Two thin motor leads run in the hollow arm of a small drone, and the arm is open below. This part closes it.

Datum: the rotor shaft, with x outward along the arm and z from the ground, in millimetres. The channel is 11 wide inside, its lower edge is at z 14, and it ends at x −38. Near that end one side wall runs in, from 5.5 off the centreline at x −34 to 4.2 at x −38. On the right arm it is the rear wall, and the left arm is a mirror image; one part must suit both. A brace 1 thick crosses the channel aslant, from its inner end to the straight side wall at x −32; its lower edge is at z 15.3.

At (−27.5, 0) a post comes down to z 15.2. A 1.4 screw enters it from below, through a tab of the rotor pod that presses on this part at z 14. The pod's wall begins at x −23.3, but two of its ribs reach in along the channel's sides to x −24.3, from z 14 up, and leave 10.5 between them.

No load but the screw's and a fingertip's. 200,000 a year.

To suit both arms, the plate is symmetrical: both sides taper at the inner end, though each arm has only one sloping wall. One ABS mould then makes all 200,000.

The plate is 1.2 mm thick, which just fills the space from the channel's edge at z 14 to the post at z 15.2. The screw clamps it flat there, and it lies flush with the arm. It is 10.7 mm wide, so it drops into the channel with 0.15 mm a side. It runs from x −37.8 to −24.5 and narrows to 8 mm at the inner end.

Two low ribs stand along the edges beside the screw. They reach 1.4 mm up inside the channel's walls and keep the plate straight while the screw goes in. The screw passes through a 1.6 mm hole.

CAD program (CadQuery, mm):

```python
"""Front wire cover."""

import cadquery as cq

ARM_WALL = 1
LUG = 1.2
DRAFT = 0.6
SMALL_CLEAR = 1.6
FRONT_ARM = 47
SHOULDER_TIP = 8
BEAM_HALF = 6.5
BEAM_BOTTOM = 14
POD_TAIL = 23.3
CUP_TAB = (-27.5, 0)
COVER_END = -POD_TAIL - 1.2


def wire_cover(root):  # closes the beam from below
    half, neck = BEAM_HALF - ARM_WALL - 0.15, 4
    edge = [(root, neck), (root + 4.8, half), (COVER_END, half)]
    cover = (
        cq.Workplane("XY", origin=(0, 0, BEAM_BOTTOM))
        .polyline([*edge, *((x, -y) for x, y in reversed(edge))])
        .close()
        .extrude(LUG, taper=DRAFT)
        .faces(">Z")
        .workplane(origin=(*CUP_TAB, 0))
        .hole(SMALL_CLEAR)
    )

    x0, x1 = root + 8.5, COVER_END - 1
    y0, y1 = half - LUG, half - 0.03
    for side in (1, -1):
        rib = (
            cq.Workplane("XY", origin=(0, 0, BEAM_BOTTOM + LUG))
            .center((x0 + x1) / 2, side * (y0 + y1) / 2)
            .rect(x1 - x0, y1 - y0)
            .extrude(2.6 - LUG, taper=DRAFT)
        )
        cover = cover.union(rib)
    return cover


def make_front_wire_cover():
    return wire_cover(SHOULDER_TIP + ARM_WALL + 0.2 - FRONT_ARM)


result = make_front_wire_cover()
```
